Two parallel shafts in a robot's wrist lie 205 mm apart and must turn the same way at the same speed. An idler midway between them links their gears. Heights are from the flange face below it.
- Both gears: 36 teeth, module 2.5, 20°, spur, from 4 to 20 mm.
- The idler runs on a ball bearing 25 × 52 × 15, from 4 to 19 mm, on a fixed pin. The bearing goes in from the flange's side and must not pass through.
- A cover closes the room at 30 mm, and a radius of 69 mm is free.
- Peak torque in each shaft is 44 N m, at up to 1,430 rpm, reversing all day.
- Play must be small, as it shows at the robot's tool.
- Grease lubrication; 1,500 a year.

The spacing settles the tooth count: 102.5 mm to each neighbour at module 2.5 asks for 82 teeth in a pair, so the idler has 46. That makes it 120 mm over the tips, inside the free radius.

Each mesh carries 44 N m / 45 mm = 980 N. Both push the same way, so the bearing sees about 2 kN. Teeth loaded on both flanks and reversing need a hard skin, so the gear is 16MnCr5, turned, hobbed and case-hardened. Honing the flanks afterwards keeps the play down.

It is 17 mm wide, 1 mm more than its neighbours, so they bear over their full face even when they sit a little higher. The bearing seat is ground to 51.98 mm for a light press fit. A 2 mm lip with a 46 mm bore at the cover's end stops the outer ring. The disc is left solid.

The model, in FreeCAD:

```python
"""A5 idler gear. The flange face lies on z = 114, and z rises toward the cover."""

import math
import FreeCAD as App
import Part
from FreeCAD import Vector

EDGE = 0.5  # chamfer on turned edges and round plates

MODULE, TEETH = 2.5, 46
START, END = 118, 135  # z of the teeth
RADIUS = MODULE * TEETH / 2
TIP = MODULE * (TEETH + 2)
BACKLASH, PRESSURE_ANGLE = 0.04, 20  # off each gear; the flanks are honed after hardening

SEAT_FIT = 0.02
SEAT = 52 - SEAT_FIT  # bearing 6205
IDLER_BEARING = 118
BORE = 46


def teeth(z):
    """The sketch of an involute spur gear, with a tooth on +x."""
    base = RADIUS * math.cos(math.radians(PRESSURE_ANGLE))
    root, tip = RADIUS - 1.25 * MODULE, TIP / 2
    middle = (root + tip) / 2

    def involute(radius):
        roll = math.acos(min(1, base / radius))
        return math.tan(roll) - roll

    def at(k, radius, side):
        half = (math.pi * MODULE / 2 - BACKLASH) / (2 * RADIUS) + involute(RADIUS) - involute(radius)
        angle = 2 * math.pi * k / TEETH + side * half
        return Vector(radius * math.cos(angle), radius * math.sin(angle), z)

    edges = []
    for k in range(TEETH):
        edges += [
            Part.Arc(at(k, root, -1), at(k, middle, -1), at(k, tip, -1)).toShape(),
            Part.LineSegment(at(k, tip, -1), at(k, tip, 1)).toShape(),
            Part.Arc(at(k, tip, 1), at(k, middle, 1), at(k, root, 1)).toShape(),
            Part.LineSegment(at(k, root, 1), at((k + 1) % TEETH, root, -1)).toShape(),
        ]
    return Part.Face(Part.Wire(edges))


# Half the section of the blank as (radius, z); the chamfers run out past the tips of the teeth
seat, bore, shoulder = SEAT / 2, BORE / 2, IDLER_BEARING + 15
over = 1
profile = [
    (TIP / 2 - EDGE, START),
    (TIP / 2 + over, START + EDGE + over),
    (TIP / 2 + over, END - EDGE - over),
    (TIP / 2 - EDGE, END),
    (bore + EDGE, END),
    (bore, END - EDGE),
    (bore, shoulder + EDGE),
    (bore + EDGE, shoulder),
    (seat, shoulder),
    (seat, START + EDGE),
    (seat + EDGE, START),
]
points = [Vector(r, 0, z) for r, z in profile]
section = Part.Face(Part.makePolygon(points + points[:1]))
section.rotate(Vector(0, 0, 0), Vector(0, 0, 1), 180 / TEETH)  # keeps the seam in a gap between teeth
blank = section.revolve(Vector(0, 0, 0), Vector(0, 0, 1), 360)

gear = teeth(START - 1).extrude(Vector(0, 0, END - START + 2))

result = gear.common(blank)
Part.show(result)
```
